Please design the panel that closes the left side of a welded machine base and forms the back wall of its electrical box. Datum: middle of the panel's lower edge, 617 mm below the table.
- Legs: 80 mm square tubes centred 507 mm either side. The front and rear panels already cover their outer halves.
- Rails: 80 mm tubes centred 55 and 577 mm up.
- Electrical box: 770 mm long, centred, from 65 to 603 mm up, welded on by its open edges.
- Switchgear plate, about 15 kg with wiring: four M6 points at ±270 mm, 134 and 534 mm up, standing 14 mm off the panel.
- The plate's cable opening is 490 × 36 mm, centred 188 mm up.
- A 12 mm harness enters 435 mm towards the front, 123 mm up.
- An M6 earth point goes 325 mm towards the front, 217 mm up.

Indoor workshop, 60 a year.

The frame carries the machine, so this panel only has to close the side and hold the electrical box with its 15 kg of switchgear. A flat 2 mm sheet of DC01 does that, welded to legs and rails. Laser cutting makes the outline and every hole in one go, and no fold is needed because the tubes stiffen the edges.

The blank is 1,014 × 617 mm. Its ends lie on the legs' centre lines, which leaves the outer half of each leg to the neighbouring panels.

Four 8.7 mm holes take pressed-in standoffs, so the plate can be screwed on from the box side alone. The cable slot is 480 × 30 mm, 5 mm smaller at each end and 3 mm at each long side than the plate's opening, which leaves room for an edge guard. The harness hole is 25 mm, for a grommet round the 12 mm cable. The earth stud has a 6 mm hole.

The part in build123d (millimetres):

```python
"""Left skin."""

from build123d import *

LEFT = (-1, 0, 0)
SIDES = (-1, 1)
STANDOFF_HOLE = 8.7
TABLE_L = 1150
TABLE_T = 25
TABLE_Z = 755
CABINET_Z = 113
SKIN = 2
CABINET_H = TABLE_Z - TABLE_T - CABINET_Z
LEG_Y = 68
SIDE_SKIN_L = TABLE_L - 2 * LEG_Y
BOX_H = 538
BOX_Z = 178
PANEL_SCREWS = [(a * 270, b * 200) for a in SIDES for b in SIDES]
CABLE_SLOT_L, CABLE_SLOT_W, CABLE_SLOT_Z = 480, 30, -146
EARTH_THREAD = 6
FRAME_EARTH = (250, 330)
HARNESS_HOLE, HARNESS_Y, HARNESS_Z = 25, 140, 236


def sideways(spots, x=0):
    """Spots of a pattern on a face that looks along x."""
    return [(x, y, z) for y, z in spots]


def moved(spots, a=0, b=0):
    return [(p + a, q + b) for p, q in spots]


def facing(way, spots, frame=Location()):
    """A place at each spot whose z points along way."""
    return [frame * Plane(origin=spot, z_dir=way).location for spot in spots]


PANEL_Z = BOX_Z + BOX_H / 2
CUT, HANGING = Mode.SUBTRACT, (Align.CENTER, Align.CENTER, Align.MAX)


def block(x, y, z, mode=Mode.ADD):
    """A box between two values on each axis; one value stands for a size about zero."""
    spans = [sorted(v) if isinstance(v, (tuple, list)) else (-v / 2, v / 2) for v in (x, y, z)]
    with Locations(tuple(low for low, _ in spans)):
        Box(*(high - low for low, high in spans), align=Align.MIN, mode=mode)


def drilled(way, spots, d, depth):
    """Holes into a face that looks along way."""
    with Locations(*facing(way, spots)):
        Cylinder(d / 2, depth, align=HANGING, mode=CUT)


def oblong(plane, centres, length, width, depth, angle=0, mode=CUT):
    with BuildSketch(plane) as outline:
        with Locations(*centres):
            SlotOverall(length, width, rotation=angle)
    extrude(outline.sketch, -depth, mode=mode)


with BuildPart() as skin:
    block((0, SKIN), SIDE_SKIN_L, (0, CABINET_H))
    drilled(LEFT, sideways(moved(PANEL_SCREWS, 0, PANEL_Z - CABINET_Z)), STANDOFF_HOLE, SKIN)
    drilled(LEFT, [(0, HARNESS_Y - TABLE_L / 2, HARNESS_Z - CABINET_Z)], HARNESS_HOLE, SKIN)
    drilled(LEFT, sideways(moved([FRAME_EARTH], -TABLE_L / 2, -CABINET_Z)), EARTH_THREAD, SKIN)
    oblong(Plane.YZ.offset(SKIN), [(0, PANEL_Z + CABLE_SLOT_Z - CABINET_Z)], CABLE_SLOT_L, CABLE_SLOT_W, SKIN)

result = skin.part
```
